This part lets a key wind a toy's spring one way, and makes the spring drive a wheel the other way. It sits on a 3.3 mm square of the arbor, with its corners on a 3.8 mm round, clamped between a washer 8.0 mm across and the end of a hub 4.9 mm across. The wheel turns loose on the same axis, up to 0.1 mm behind the clamped face; it is 0.8 mm thick and has six round holes of 3.1 mm on a radius of 5.8 mm. The drive torque is at most 43 N·mm. When the key is released it may slip back no more than 30° before it holds. Production is 50,000 a year, and each one clicks thousands of times in light oil.

The holes are 60° apart, yet the hold must come every 30°. Four fingers at 90° do it: opposite ones drop in together, and the two pairs take turns. Two fingers share the drive, at 43/5.8/2 = 3.7 N each.

One piece serves as pawls and springs. It is blanked from hard 301 strip, 0.25 mm thick, and the same stroke bends the tips. Each finger is 1.5 mm wide and runs round the 5.8 mm radius for 48° from its spoke, which gives it length to flex. Its tip, bent 28°, reaches about half way into the wheel's thickness: it pushes with its edge in one direction and rides up its slope in the other.

Lifting a tip by 0.4 mm, taken as a straight beam 6 mm long, costs roughly 800 MPa, which hard strip bears for many clicks. Corners of 0.9 mm radius ease the stress at the roots. The square hole is 3.35 mm, a sliding fit on the arbor.

The model, in CadQuery:

```python
"""Click disc."""

from math import atan2, cos, radians, sin
import cadquery as cq

PLAY = 0.1  # running fits, on the diameter
SQUARE_R = 0.5
CLICK_SQUARE = 3.3
CLICK_T, CLICK_HUB_D, CLICK_FINGERS, FINGER_W, FINGER_ARC, SPOKE_ARC, CLICK_CORNER = 0.25, 6.4, 4, 1.5, 48, 22, 0.9
TIP_ANGLE, TIP_R, TIP_L = 28, 1.0, 0.8  # the tip's edge meets the wheel at half its thickness
GREAT_HOLE_R = 5.8


def polar(r, angle):
    return (r * cos(radians(angle)), r * sin(radians(angle)))


CLICK_HOLE = CLICK_SQUARE + PLAY / 2


def click_outline():
    """The flat of the click disc, up to the bends of its fingers."""
    inner, outer = GREAT_HOLE_R - FINGER_W / 2, GREAT_HOLE_R + FINGER_W / 2
    hub = CLICK_HUB_D / 2
    root = FINGER_ARC + SPOKE_ARC
    pitch = 360 / CLICK_FINGERS
    flat = cq.Workplane("XY").moveTo(*polar(hub, FINGER_ARC))
    for k in range(CLICK_FINGERS):
        a = k * pitch
        flat = (
            flat.lineTo(*polar(inner, a + FINGER_ARC))
            .threePointArc(polar(inner, a + FINGER_ARC / 2), polar(inner, a))
            .lineTo(*polar(outer, a))
            .threePointArc(polar(outer, a + root / 2), polar(outer, a + root))
            .lineTo(*polar(hub, a + root))
            .threePointArc(
                polar(hub, a + (root + pitch + FINGER_ARC) / 2),
                polar(hub, a + pitch + FINGER_ARC),
            )
        )
    return flat.close()


# sketched about the centre of the bend
bend_r = TIP_R + CLICK_T
tip = (
    cq.Workplane("YZ", origin=(GREAT_HOLE_R, 0, bend_r))
    .moveTo(*polar(bend_r, -90))
    .threePointArc(polar(bend_r, -90 - TIP_ANGLE / 2), polar(bend_r, -90 - TIP_ANGLE))
    .polarLine(TIP_L, 180 - TIP_ANGLE)
    .polarLine(CLICK_T, 90 - TIP_ANGLE)
    .polarLine(TIP_L, -TIP_ANGLE)
    .threePointArc(polar(TIP_R, -90 - TIP_ANGLE / 2), polar(TIP_R, -90))
    .close()
    .extrude(FINGER_W / 2, both=True)
)

# every corner is rounded but those at the bends
disc = (
    click_outline()
    .extrude(CLICK_T)
    .edges("|Z")
    .filter(lambda e: abs(sin(CLICK_FINGERS * atan2(e.Center().y, e.Center().x) / 2)) > 0.01)
    .fillet(CLICK_CORNER)
)
for k in range(CLICK_FINGERS):
    disc = disc.union(tip.rotate((0, 0, 0), (0, 0, 1), k * 360 / CLICK_FINGERS))

square = cq.Workplane("XY").rect(CLICK_HOLE, CLICK_HOLE).extrude(CLICK_T).edges("|Z").fillet(SQUARE_R)

result = disc.cut(square)
```
